This part is the pressure cylinder of a small pneumatic gripper and its mount to the machine. 400 a year. Datum: centre of the rear face; (right, up) seen from behind.
- Outline 50 × 30 mm, to match the head.
- Piston: 24.85 mm, with a 25 mm seal, 21.5 mm long, stroke 5 mm. A 12 mm boss keeps its full width 3 mm off the floor; forward, its full width reaches 20 mm from the floor.
- A cap spigot, 25.9 × 7 mm with an O-ring for a 26 mm bore, enters from the front.
- Rear: M4 at (12.5, −10), (−12.5, 10); 4 mm dowels at (20, −10), (−20, 10).
- Front: M3 screws at (±19.5, ±11), reaching 7.6 mm in; pressed 3 mm dowels at (12, −11.5), (−12, 11.5).
- Two M5 elbows on the right, with 8 mm seats and 10 mm bodies.
- Air to 8 bar; piston speed under 0.2 m/s.
- Side switches need a slot 10 mm wide with a 60° dovetail, 12 mm at its floor.

Piston, stroke and spigot add up to 33.5 mm of bore. A 4.5 mm floor makes the block 38 mm long. It is milled from 6061-T6 bar, and the bore is honed and hard anodised for the seal.

The walls above and below are 2.5 mm, and 2 mm where the bore widens to 26 mm; only the 1 mm lead-in at the mouth cuts further. At 8 bar the hoop stress in the 2 mm wall is only 0.8 × 13/2 = 5.2 MPa.

The ports lie 10 mm above the axis, clear of the rear mounting holes, at 6 and 25 mm from the rear face. There they open beside the piston's boss and just ahead of its full width. A 0.8 mm orifice from each limits the speed. From 23.5 mm the bore is 26 mm wide, so the seal passes the front orifice untouched at assembly.

The M3 holes are flat-bottomed and 9.6 mm deep, which leaves 0.9 mm to the front port's thread. The switch slots are 10 mm deep and stop 2.5 mm from the 25 mm bore.

The part in build123d (millimetres):

```python
"""Cylinder block. The origin is the centre of the rear face; seen from behind, x is right and -y is up, and z runs forward."""

import math
from build123d import *

BODY_W = 50
BODY_T = 30
BODY_EDGE = 0.5
LEAD_IN = 0.3
BLOCK_L = 38
BORE_D = 25  # H7
BORE_FLOOR = 4.5
BORE_LEAD, BORE_LEAD_ANGLE = 1, 30  # lead-in for the seals
MOUTH_D, MOUTH_FROM = 26, 23.5  # the bore is wider here, so that the piston's seal passes the front orifice untouched
SLOT_W = 10  # sensor slots
SLOT_DEPTH = 10
DOVETAIL_W = 12
DOVETAIL_ANGLE = 60
FLANGE_MID = (BODY_T + SLOT_W) / 4
PORT_AT = (6, 25)
PORT_D, PORT_DRILL, PORT_THREAD, PORT_DEPTH = 5, 4.2, 6, 13  # M5 x 0.8 air ports
ORIFICE_D, ORIFICE_DEPTH = 0.8, 19  # from each port into the bore; it holds the piston under 0.2 m/s
MOUNT_HOLES = [(s * 12.5, s * FLANGE_MID) for s in (1, -1)]
MOUNT_D, MOUNT_DRILL, MOUNT_THREAD, MOUNT_DEPTH, MOUNT_MOUTH = 4, 3.3, 8, 10, 5  # M4, to the machine
MOUNT_DOWELS = [(s * 20, s * FLANGE_MID) for s in (1, -1)]
MOUNT_DOWEL_D, MOUNT_DOWEL_DEPTH = 4, 8  # H7, for ISO 8734 pins
SCREWS = [(i * 19.5, j * 11) for i, j in ((1, 1), (-1, 1), (-1, -1), (1, -1))]
SCREW_D = 3
SCREW_DRILL, SCREW_THREAD, SCREW_DEPTH = 2.5, 8.8, 9.6  # flat-bottomed and cut with a bottoming tap, to keep a wall to the front port
DOWELS = [(s * 12, s * 11.5) for s in (1, -1)]
DOWEL_D = 3
DOWEL_HOLE_DEPTH = 6
TIGHT = 0.02  # reamer undersize where a dowel is pressed in
REAM_SHORT = 0.6  # a blind hole is drilled this much deeper than it is reamed


def rounded(corners):
    """A face through corners (x, y) or (x, y, radius)."""
    with BuildSketch(mode=Mode.PRIVATE) as sketch:
        Polygon(*[c[:2] for c in corners], align=None)
        for x, y, radius in (c for c in corners if len(c) > 2):
            fillet(sketch.vertices().sort_by_distance((x, y, 0))[0], radius)
    face = sketch.sketch.face()
    return face if face.normal_at().Z > 0 else -face


def turned(profile):
    """A half section (radius, z) to revolve about z."""
    return Plane.XZ * rounded(profile)


def drilling(d, depth, thread=None, mouth=None, pointed=True):
    """A blind hole down from z = 0; thread: (diameter, depth); mouth: the countersink's diameter."""
    top = (thread[0] if thread else d) / 2
    rim = mouth / 2 if mouth else top + LEAD_IN
    step = [(top, -thread[1]), (d / 2, -thread[1])] if thread else []
    with BuildPart(mode=Mode.PRIVATE) as hole:
        revolve(turned([(0, 0), (rim, 0), (top, top - rim), *step, (d / 2, -depth), (0, -depth - (0.3 * d if pointed else 0))]), Axis.Z)
    return hole.part


def reaming(d, depth):
    return drilling(round(d - 0.2, 1), depth + REAM_SHORT, (d, depth))


def body_outline():
    with BuildSketch(mode=Mode.PRIVATE) as sketch:
        Rectangle(BODY_W, BODY_T)
        chamfer(sketch.vertices(), BODY_EDGE)
    return sketch.sketch.face()


floor = BODY_W / 2 - SLOT_DEPTH
flare = (DOVETAIL_W - SLOT_W) / 2 * math.tan(math.radians(DOVETAIL_ANGLE))
slot = [(floor, DOVETAIL_W / 2), (floor + flare, SLOT_W / 2), (BODY_W / 2, SLOT_W / 2)]
taper = math.tan(math.radians(BORE_LEAD_ANGLE))
bore = [(0, BORE_FLOOR), (BORE_D / 2, BORE_FLOOR), (BORE_D / 2, MOUTH_FROM - (MOUTH_D - BORE_D) / 2 / taper), (MOUTH_D / 2, MOUTH_FROM),
        (MOUTH_D / 2, BLOCK_L - BORE_LEAD), (MOUTH_D / 2 + BORE_LEAD * taper, BLOCK_L), (0, BLOCK_L)]
with BuildPart() as block:
    extrude(body_outline(), BLOCK_L)
    with BuildSketch():
        with PolarLocations(0, 2):
            add(rounded(slot + [(x, -y) for x, y in reversed(slot)]))
    extrude(amount=BLOCK_L, mode=Mode.SUBTRACT)
    revolve(turned(bore), Axis.Z, mode=Mode.SUBTRACT)
    with Locations(*[(x, y, BLOCK_L) for x, y in SCREWS]):
        add(drilling(SCREW_DRILL, SCREW_DEPTH, (SCREW_D, SCREW_THREAD), pointed=False), mode=Mode.SUBTRACT)
    with Locations(*[(x, y, BLOCK_L) for x, y in DOWELS]):
        add(reaming(DOWEL_D - TIGHT, DOWEL_HOLE_DEPTH), mode=Mode.SUBTRACT)
    with Locations(*[Location((x, y, 0), (180, 0, 0)) for x, y in MOUNT_HOLES]):
        add(drilling(MOUNT_DRILL, MOUNT_DEPTH, (MOUNT_D, MOUNT_THREAD), MOUNT_MOUTH), mode=Mode.SUBTRACT)
    with Locations(*[Location((x, y, 0), (180, 0, 0)) for x, y in MOUNT_DOWELS]):
        add(reaming(MOUNT_DOWEL_D, MOUNT_DOWEL_DEPTH), mode=Mode.SUBTRACT)
    with Locations(*[Location((BODY_W / 2, -FLANGE_MID, z), (0, 90, 0)) for z in PORT_AT]):
        add(drilling(PORT_DRILL, PORT_DEPTH, (PORT_D, PORT_THREAD)), mode=Mode.SUBTRACT)
        add(drilling(ORIFICE_D, ORIFICE_DEPTH), mode=Mode.SUBTRACT)

result = block.part
```
